- Job: aim a stair-edge sensor outward and down at 45° from the base of an indoor robot.
- Datum: the point on the base plate's upper face straight below the middle of the lens face. Inward is positive.
- The lens face's middle is 14 mm above the datum, and 44 mm above the floor.
- The base plate is 5 mm steel. It is cut away under the lens and begins 2 mm inward.
- The base plate has two tapped M3 holes for the bracket, 31 and 44 mm inward and, looking inward, 2.5 mm left of the lens's middle.
- On four of a robot's eight brackets, a steel deck covers these holes, 40 mm above the base plate. It is fitted after the brackets.
- The sensor is 11 wide, 31 long and 20 deep, and weighs 10 g. Two 3.4 mm holes run through its width, 25 mm apart and 4 mm behind the lens face.
- The aim must survive van jolts of 3 g with no adjustment after fitting.
- The sensor must be replaceable without disturbing its aim.
- Floor dust and mop water reach it.
- 2,400 a year.

Aim is everything here. With the lens 44 mm up and looking down at 45°, one degree of error moves the spot on the floor by about 1.5 mm. The slant is therefore set by two holes drilled in a jig, not by a bend.

The part is an angle of 2 mm S235 steel, laser cut, bent once at a right angle and zinc plated against mop water. The upright cheek is to lie against the sensor's side. Its two tapped M3 holes are 25 mm apart on a 45° line. The sensor's 3.4 mm holes leave 0.4 mm of play over that length, which is 0.9° or 1.4 mm on the floor either way. So a new sensor is pressed down on both screws while they are tightened, and then takes the same aim.

A relief in the bend lets the sensor lie flat on the cheek. Without it, the sensor's lowest corner, 11 mm inward and 3 mm above the base plate, would run 0.25 mm into the bend's 2 mm inside radius. The relief is cut in the blank and passes through the bend from 9 to 13 mm inward, reaching 3 mm across the foot from the cheek's inner face and up the cheek to 4.5 mm above the base plate. That leaves 2 mm of steel under the lower tapped hole.

The plate is missing under the lens, so the foot starts 4 mm inward and runs to 49 mm, while the cheek reaches 12 mm outward over the gap. Two 3.4 mm holes in the foot lie 31 and 44 mm inward. The tilted sensor ends at 25 mm, so a driver reaches both screws from above, as long as the deck is not yet on.

The part in build123d (millimetres):

```python
"""Drop bracket. An angle whose cheek holds a drop sensor at its slant."""

from build123d import *

FLOOR_Z = 30
CLEAR = {3: 3.4, 4: 4.5, 5: 5.5, 6: 6.6}
DROP = (11, 31, 20)
DROP_PITCH = 25
DROP_HOLE_IN = 4
DROP_Z = 44
DROP_SLANT = 45
DROP_FOOT, DROP_FOOT_SCREWS = (4, 49, 12), [(-2.5, 31), (-2.5, 44)]  # of its bracket: from and to, inward of the lens, and height
DROP_CHEEK = [(DROP_FOOT[0], 7), (30, 7), (30, DROP_FOOT[2]), (-2, 32), (-12, 32), (-12, 23)]
DROP_RELIEF, DROP_RELIEF_Y = (3, 4, 4.5), 11  # through the bend, for the sensor's lowest corner: reach across the foot from the cheek, length and height; and its middle, inward of the lens
SENSOR_FLANGE = 2
DROP_LENS = Location((0, 0, DROP_Z - FLOOR_Z), (-DROP_SLANT, 0, 0))
DROP_HOLES = [Location((-DROP[0] / 2, end * DROP_PITCH / 2, DROP_HOLE_IN), (0, -90, 0)) for end in (1, -1)]
CHEEK_HOLES = [tuple((DROP_LENS * hole).position)[1:] for hole in DROP_HOLES]


def folded(line, t, plane, width):
    """Sheet of thickness t along that middle line, with right-angled bends to an inside radius of t."""
    way = [Vector(p) for p in line]
    lefts = [Vector(0, 0, 1).cross(b - a).normalized() for a, b in zip(way, way[1:])]
    steps, turns = [lefts[0], *[a + b for a, b in zip(lefts, lefts[1:])], lefts[-1]], [a.cross(b).Z for a, b in zip(lefts, lefts[1:])]
    skins = {side: [p + step * (side * t / 2) for p, step in zip(way, steps)] for side in (1, -1)}
    with BuildPart(mode=Mode.PRIVATE) as sheet:
        with BuildSketch(plane.offset(-width / 2)) as section:
            Polygon(*skins[-1], *skins[1][::-1], align=None)
            for side, skin in skins.items():
                for corner, turn in zip(skin[1:], turns):
                    fillet(section.vertices().sort_by_distance(corner)[0], t if side * turn > 0 else 2 * t)
        extrude(amount=width)
    return sheet.part


start, end, height = DROP_FOOT
cheek = (DROP[0] + SENSOR_FLANGE) / 2
with BuildPart() as bracket:
    add(folded([(-cheek - SENSOR_FLANGE / 2, SENSOR_FLANGE / 2), (cheek, SENSOR_FLANGE / 2), (cheek, height)], SENSOR_FLANGE, Plane.XZ.offset(-(start + end) / 2), end - start))
    with BuildSketch(Plane.YZ.offset(DROP[0] / 2)) as side:
        Polygon(*DROP_CHEEK, align=None)
        fillet(side.vertices().filter_by(lambda v: v.X < 0), 3)
    extrude(amount=SENSOR_FLANGE)
    with BuildSketch(Plane.YZ.offset(DROP[0] / 2)), Locations(CHEEK_HOLES):
        Circle(1.5)  # M3
    extrude(amount=SENSOR_FLANGE, mode=Mode.SUBTRACT)
    with Locations(DROP_FOOT_SCREWS):
        Hole(CLEAR[3] / 2)
    with Locations((DROP[0] / 2 + SENSOR_FLANGE, DROP_RELIEF_Y, 0)):  # centred on the bend's outer corner
        Box(2 * (DROP_RELIEF[0] + SENSOR_FLANGE), DROP_RELIEF[1], 2 * DROP_RELIEF[2], mode=Mode.SUBTRACT)

result = bracket.part
```
